One pin is to serve two kinds of joint on an underwater robot, three joints in all, so 18 a year.

Joint A, twice: an arm swings between two steel lugs on plastic bushes of 20.2 bore. The lugs have 20 mm holes, are 12 thick, and measure 48 over their outer faces. They must not be pinched together. One pin carries up to 7.2 kN when a low corner of the head hits a wall.

Joint B, once: a 20 thick aluminium lug with a 20 mm hole, and beside it a sleeve 29 long with a 20 mm bore, on which an actuator's eye swings. Here lug and sleeve must be clamped tight. The actuator pulls with up to 5 kN, 14 mm out from the lug's face.

Both joints must come apart with ordinary spanners after months in dirty water.

Joint A needs a shoulder longer than 48 and joint B one shorter than 49. A shoulder of 48.5 does both: in A the nut and washer tighten against the pin and leave the lugs 0.5 of play; in B they meet the lug first and clamp the sleeve.

The pin is turned from 304 bar. Its 19.9 shank slides into the 20 mm holes and runs in the bushes. In B it bends by 5,000 N × 14 mm = 70 N m, or 90 MPa on 774 mm³. In A the lugs' middles are 36 apart, so 7.2 kN gives 65 N m and 84 MPa. Yield is about 205.

An M16 thread, 27 long behind a relief groove, takes the nut. The nut is stainless too, and run on dry it can gall and seize; in B the aluminium lug can also corrode round the shank and jam it. So thread and shank are coated with a metal-free, waterproof anti-seize paste at assembly, and again whenever a joint has been apart. The paste lowers the friction, so the nut is tightened to only 40 N m, over and above what it takes to run it along the thread. With a torque factor of 0.15 that gives 40 N m / (0.15 × 16 mm) = 16.7 kN, or 122 MPa on the 137 mm² left in the relief groove. The torque for a dry thread, or for a stronger A2-70 bolt, would overload the pin. The head is 38 across and 22 high. Two flats, 30 apart on its outer 10 mm, hold the pin while the nut is turned.

CAD program (FreeCAD, mm):

```python
"""Pivot pin. Shoulder pin with an M16 end; z = 0 is under its head.
Thread and shank are coated with metal-free, waterproof anti-seize paste at assembly."""

import FreeCAD as App
import Part
from FreeCAD import Vector

PIN_D = 20
PIN_L = 48.5


def section(*points):
    """Half a turned section, as (radius, z) or (radius, z, chamfer)."""
    cut = []
    for before, point, after in zip(points[-1:] + points[:-1], points, points[1:] + points[:1]):
        here = Vector(point[0], 0, point[1])
        if len(point) > 2:
            for p in (before, after):
                direction = Vector(p[0], 0, p[1]) - here
                direction.normalize()
                cut.append(here + direction * point[2])
        else:
            cut.append(here)
    return Part.Face(Part.makePolygon(cut + cut[:1]))


r = PIN_D / 2 - 0.05
part = section((0, -PIN_L - 30), (8, -PIN_L - 30, 1.4), (8, -PIN_L - 3), (6.6, -PIN_L - 3), (6.6, -PIN_L), (r, -PIN_L, 0.5), (r, 0), (19, 0, 0.5), (19, 22, 1.5), (0, 22)).revolve(Vector(0, 0, 0), Vector(0, 0, 1), 360)
for x in (15, -25):
    part = part.cut(Part.makeBox(10, 40, 12, Vector(x, -20, 12)))  # spanner flats

result = part
Part.show(result)
```
